Oil for a reel clamp climbs the back of a truck's mast in one pair of these lines, and a second pair is capped; each line is held by two pipe clamps for 15 mm tube, 800 mm apart, and ended by cutting-ring fittings for the same tube. The two lines of a pair start 115 and 70 below the lower clamp's centre, and above the upper clamp a plate closes the way at 805, beneath which a hose must bend outward from the fitting. Pressure reaches 160 bar and flow about 35 l/min, in a dry hall; 80 are needed a year.

The clamps and fittings fix the outside at 15 mm, so wall and length are left. I take straight hydraulic tube of mild steel with a 1.5 mm wall, sawn square and zinc-plated.

At 160 bar the wall sees 16 × 12 / (2 × 1.5) = 64 MPa. The 12 mm bore has 113 mm², so 35 l/min runs at about 5 m/s, which is fair for a pressure line.

Both lines of a pair are 1,420 long, so one length serves every place. The one that starts higher ends 550 above the upper clamp and leaves 255 under the plate for fitting and hose.

The ends stay plain. The cutting rings bite into the tube, so it needs no thread and no weld.

CAD program (CadQuery, mm):

```python
"""Riser pipe."""

import cadquery as cq

PIPE_D = 15
PIPE_WALL = 1.5
RISER_L = 1420

bore = PIPE_D - 2 * PIPE_WALL

result = cq.Workplane("XY").circle(PIPE_D / 2).circle(bore / 2).extrude(RISER_L)
```
